A loader's front mudguard hangs on the outer face of a tower plate and needs a mounting flange along its inner edge, one on each side of the machine, 80 a year. Measured forward from the inside of the mudguard's upright and up from the floor, the sheet's inside runs from (0, 490) up to (0, 1042), slopes to (440, 1497) and goes on level, with 20 mm bends; the tower has M16 threads at (67, 720), (67, 900), (162, 1115) and (312, 1270). The guard with its stowed gear weighs about 120 kg, reaches 550 mm out from the tower, and may have a man of 1 kN standing on its edge.

Guard and man make 1.2 × 0.275 + 1.0 × 0.55 = 0.9 kN m about the tower. Spread over four bolts up to 780 mm above the lower edge, that is under 1 kN on the top one, so the plate needs depth along the sheet more than thickness.

It is 8 mm S235 and follows the mudguard's inside with 0.1 mm of gap and matching corner radii. It drops into place for welding and squares the bent sheet. The band is about 150 mm wide on the upright and 170 on the slope, enough for the bolts with good edge distance. On the level part it tapers to nothing 752 mm forward, as a bracket under the overhang.

The outline and the four 17.5 mm holes are laser-cut in one setting. The plate is flat, so the same blank serves both sides.

CAD program (CadQuery, mm):

```python
"""Mudguard flange. x runs backward and y up from the floor; the inside of the mudguard's upright lies at x = -808."""

import math
import cadquery as cq

FIT_UP = 0.2
MUDGUARD = [(-1890, 1505), (-1245, 1505), (-800, 1045), (-800, 490)]
MUDGUARD_T = 8
MUDGUARD_BOLTS = [(-1120, 1270), (-970, 1115), (-875, 900), (-875, 720)]
CLEAR = {8: 9, 10: 11, 12: 13.5, 16: 17.5, 20: 22, 24: 26}

MUDGUARD_R = 20
gap = MUDGUARD_T + FIT_UP / 2
(_, top), (bend_x, _), (upright, bend_y), (_, bottom) = MUDGUARD
slope = math.atan2(top - bend_y, upright - bend_x)

# corners of the mudguard's inside, less the fit-up gap
upper = (bend_x - gap * math.tan(slope / 2), top - gap)
lower = (upright - gap, bend_y - gap * math.tan((math.pi / 2 - slope) / 2))

plate = (
    cq.Workplane("XY")
    .polyline([
        (-1560, top - gap),
        upper,
        lower,
        (upright - gap, bottom),
        (-960, bottom),
        (-960, 960),
        (-1330, 1330),
    ])
    .close()
    .pushPoints(MUDGUARD_BOLTS)
    .circle(CLEAR[16] / 2)
    .extrude(MUDGUARD_T)
    .edges(
        cq.selectors.NearestToPointSelector((*upper, MUDGUARD_T / 2))
        + cq.selectors.NearestToPointSelector((*lower, MUDGUARD_T / 2))
    )
    .fillet(MUDGUARD_R - FIT_UP / 2)
)

result = plate
```
